Each end of a toy car's body needs a collar, 200,000 a year, that carries an axle pod's hollow acetal journal and stops it at two stances 180° apart against up to 0.7 N m from its drive. With z measured outward along the twist axis, which rises at 35°, from the pivot, where it crosses the plane of the body's seam, the journal is 16 mm across with a flange 25 mm across and 2.6 mm thick from z = 1.8; a cam on it has a skirt, 20.3 mm inside, from z = -8, and a tooth 6 mm wide that sweeps to 15.8 mm radius between z = -8 and -11, while a switch with two 2.1 mm holes, 6.5 mm apart, mounts at z = -8, 18.8 mm to one side, with the middle of its holes 1.5 mm above the axis. The tooth points straight up or down at the stances, and passes between them on the side away from the switch. The body's two shells close round a seat of 28.15 mm radius and have upright slots 2.7 mm wide at each side, which start 28.8 mm from the centre line and stand 7 mm inboard of the pivot.

The main bearing, the stops and the switch mount must agree with one another, so they share this one moulding. Errors between the body shells then don't reach them. ABS matches the shells and takes small screws.

- The bearing is 14.4 mm long. It is 16.2 mm across near its outer end and opens to 16.4 mm inboard, so the core draws.
- Two stops at 13.5 to 16 mm radius meet the cam's tooth. At 0.7 N m each takes 0.7 / 0.0147 = 48 N.
- A recess 25.6 mm across and 2.3 mm deep takes the journal's flange.
- Wings 2.4 mm thick stand upright in the shells' slots, so the collar is trapped without screws and can't turn.
- Two bosses reach to z = -8 for the switch.
- The whole piece draws along the twist axis; the parting steps down under the wings. Six ribs of 1.1 mm tie the bearing to the rim.

CAD program (FreeCAD, mm):

```python
"""Collar."""

import math
import FreeCAD as App
import Part
from FreeCAD import Vector

PIVOT_Y = 86  # where a twist axis crosses the plane of the seams
SLANT = 35  # each twist axis points up and outward by this angle, so that the body rolls over between the pods into an arch
WALL = 1.6
DRAFT, LEAST_DRAFT = 1, 0.6
RIB = 1.1
LONG_PILOT = 1.6
LONG_BOSS = 4.2
COLLAR_R, COLLAR_L, COLLAR_RIM, COLLAR_RECESS = 28, 4, 3, 2.3
COLLAR_FOOT_R, COLLAR_NOSE_R, COLLAR_NOSE_OFFSET = 27.4, 20, 6.5  # its cone leans toward the pod's neck
COLLAR_RIBS, COLLAR_RIB_H, COLLAR_RIB_ARC = 8, 0.3, (185, 170)
WING_Y = 79
WING_T = 2.4
WING_X = 31.6
WING_HALF = 7
JOURNAL_D = 16
JOURNAL_FLANGE_R = 12.5
BEARING_END, BEARING_WAIST = -12.7, -1.5
CAM_R = 11.5
CAM_LIFT = 1.6
CAM_SKIRT = -8
CAM_TOOTH, STOP_R, STOP_ANGLES, STOP_ARC = (6, 3), (13.5, 16), (60, -60), 50  # the tooth lies on a stop at each stance
SWITCH_PITCH = 6.5
SWITCH_PLUNGER_X = -1.5
SWITCH_PRESSED = 5.7
SWITCH_R = CAM_R + CAM_LIFT + SWITCH_PRESSED

ORIGIN, Z_AXIS = Vector(0, 0, 0), Vector(0, 0, 1)
XZ = App.Rotation(Vector(1, 0, 0), 90)  # normal -y
YZ = App.Rotation(Vector(1, 1, 1), 120)  # normal +x


def sin(angle):
    return math.sin(math.radians(angle))


def cos(angle):
    return math.cos(math.radians(angle))


def tan(angle):
    return math.tan(math.radians(angle))


def post(x, y, root, tip, d, draft=DRAFT):
    """A boss, peg or cored hole along z: d across at its tip, wider toward its root."""
    height = abs(tip - root)
    return Part.makeCone(d / 2 + height * tan(draft), d / 2, height, Vector(x, y, root), Vector(0, 0, tip - root))


def bore(x, y, mouth, end, d):
    """A cored hole or a journal along z: d across at its mouth or root, with the least draft."""
    return post(x, y, mouth, end, d - 2 * abs(end - mouth) * tan(LEAST_DRAFT), LEAST_DRAFT)


def pad(x0, x1, y0, y1, root, tip, draft=DRAFT):
    """A rib, block or pocket along z: x0 to x1 by y0 to y1 at its tip, wider toward its root."""
    grow = abs(tip - root) * tan(draft)
    return Part.makeLoft([rectangle(x0 - more, x1 + more, y0 - more, y1 + more, z) for z, more in ((root, grow), (tip, 0))], True, True)


def rectangle(x0, x1, y0, y1, z):
    return polygon([Vector(x0, y0, z), Vector(x1, y0, z), Vector(x1, y1, z), Vector(x0, y1, z)])


def polygon(points):
    """A closed outline from its corners."""
    return Part.makePolygon(points + points[:1])


def circle(centre, radius):
    return Part.Wire([Part.makeCircle(radius, centre, Z_AXIS)])


def turned(profile, angle=360):
    """A solid of revolution about z from (radius, z) corners."""
    return Part.Face(polygon([Vector(r, 0, z) for r, z in profile])).revolve(ORIGIN, Z_AXIS, angle)


def prism(corners, z0, z1, plane):
    """A polygon in the plane, from z0 to z1 along its normal."""
    solid = Part.Face(polygon([Vector(x, y, z0) for x, y in corners])).extrude(Vector(0, 0, z1 - z0))
    return solid.transformed(App.Placement(ORIGIN, plane).toMatrix())


def on_wing_plane(y, w):
    """(w, z) in a swivel's plane of the point at w on the upright plane |y| from the body's middle."""
    return w, (y - PIVOT_Y) / cos(SLANT) - w * tan(SLANT)


def collar_envelope():
    """The collar ends at its rim, and at each side in a cheek that reaches back to the wing."""
    y = WING_Y - WING_T / 2
    low = ((y - PIVOT_Y) / cos(SLANT) + COLLAR_RIM) / tan(SLANT)
    corners = [(-60, -COLLAR_RIM), (low, -COLLAR_RIM), on_wing_plane(y, WING_HALF), (WING_HALF + 0.6, -COLLAR_RIM), (60, -COLLAR_RIM), (60, 40), (-60, 40)]
    return prism(corners, -60, 60, YZ)


def collar_ring(z):
    """The centre and radius of the collar's cone at z."""
    part = z / COLLAR_L
    return Vector(0, part * COLLAR_NOSE_OFFSET, z), COLLAR_FOOT_R + part * (COLLAR_NOSE_R - COLLAR_FOOT_R)


def collar_room(wall):
    rings = [
        (Vector(0, 0, -25), COLLAR_R - wall + 0.3),
        (Vector(0, 0, -wall), COLLAR_R - wall - 0.2),
        (Vector(0, COLLAR_NOSE_OFFSET, COLLAR_L - wall), COLLAR_NOSE_R - wall / 2),
    ]
    recess = post(0, 0, COLLAR_L, COLLAR_L - COLLAR_RECESS - wall, 2 * (JOURNAL_FLANGE_R + 0.3 + wall))
    return Part.makeLoft([circle(centre, radius) for centre, radius in rings], True, True).cut(recess)


def sector(inner, outer, half, z):
    a, b, c = (Vector(inner * cos(t), inner * sin(t), z) for t in (-half, 0, half))
    d, e, f = (Vector(outer * cos(t), outer * sin(t), z) for t in (half, 0, -half))
    return Part.Wire([
        Part.Arc(a, b, c).toShape(),
        Part.LineSegment(c, d).toShape(),
        Part.Arc(d, e, f).toShape(),
        Part.LineSegment(f, a).toShape(),
    ])


def switch_screws():
    return [(SWITCH_R, SWITCH_PLUNGER_X + way * SWITCH_PITCH / 2) for way in (-1, 1)]


tube, r, floor = JOURNAL_D + 3.6, JOURNAL_D / 2, COLLAR_L - COLLAR_RECESS

fittings = post(0, 0, COLLAR_L, BEARING_END, tube)  # the journal's bearing
rib = pad(tube / 2 - 1, COLLAR_R, -RIB / 2, RIB / 2, COLLAR_L, -COLLAR_RIM + 0.3)
fittings = fittings.fuse([rib.rotated(ORIGIN, Z_AXIS, a) for a in (55, 105, 155, 205, 255, 305)])
stop = Part.makeLoft([sector(STOP_R[0] - more, STOP_R[1] + more, STOP_ARC / 2 + 4 * more, z) for z, more in ((CAM_SKIRT - CAM_TOOTH[1], 0), (COLLAR_L, 0.25))], True, True)
face = CAM_TOOTH[0] / 2 + 0.02
beside = prism([(face, -20), (face, CAM_SKIRT), (face - 0.2, COLLAR_L + 1), (20, COLLAR_L + 1), (20, -20)], -20, 20, XZ)
fittings = fittings.fuse([stop.rotated(ORIGIN, Z_AXIS, angle).common(beside) for angle in STOP_ANGLES])  # the two stances
fittings = fittings.fuse([post(x, y, COLLAR_L, CAM_SKIRT, LONG_BOSS) for x, y in switch_screws()])
fittings = fittings.removeSplitter()

collar = turned([(0, -20), (COLLAR_R + 0.35, -20), (COLLAR_R, 0), (0, 0)])
collar = collar.fuse(Part.makeLoft([circle(*collar_ring(z)) for z in (0, COLLAR_L)], True, True))
for k in range(COLLAR_RIBS):  # ridges on the cone's upper side
    centre, radius = collar_ring((k + 0.35) * COLLAR_L / COLLAR_RIBS)
    ridge = turned([(radius - 0.7, -0.6), (radius + 0.7, -0.6), (radius + 0.2, COLLAR_RIB_H), (radius - 0.2, COLLAR_RIB_H)], COLLAR_RIB_ARC[1])
    collar = collar.fuse(ridge.rotated(ORIGIN, Z_AXIS, COLLAR_RIB_ARC[0]).translated(centre))
wing = prism([on_wing_plane(WING_Y + t * WING_T / 2, w * WING_HALF) for t, w in ((1, -1), (-1, -1), (-1, 1), (1, 1))], -WING_X - 1, WING_X + 1, YZ)
collar = collar.fuse(wing.common(post(0, 0, -25, 0, 2 * WING_X - 1, 1)))
collar = collar.common(collar_envelope()).removeSplitter()
collar = collar.cut(collar_room(WALL + 0.2))
collar = collar.fuse(fittings.common(collar_room(WALL / 2)))
collar = collar.cut(post(0, 0, COLLAR_L + 1, floor, 2 * JOURNAL_FLANGE_R + 0.6))  # for the journal's flange
collar = collar.cut([bore(x, y, CAM_SKIRT, 0, LONG_PILOT) for x, y in switch_screws()])
collar = collar.cut(turned([(0, BEARING_END), (r + 0.22, BEARING_END), (r + 0.1, BEARING_WAIST), (r + 0.13, floor - 0.6), (r + 0.8, floor), (0, floor)]))

result = collar
Part.show(result)
```
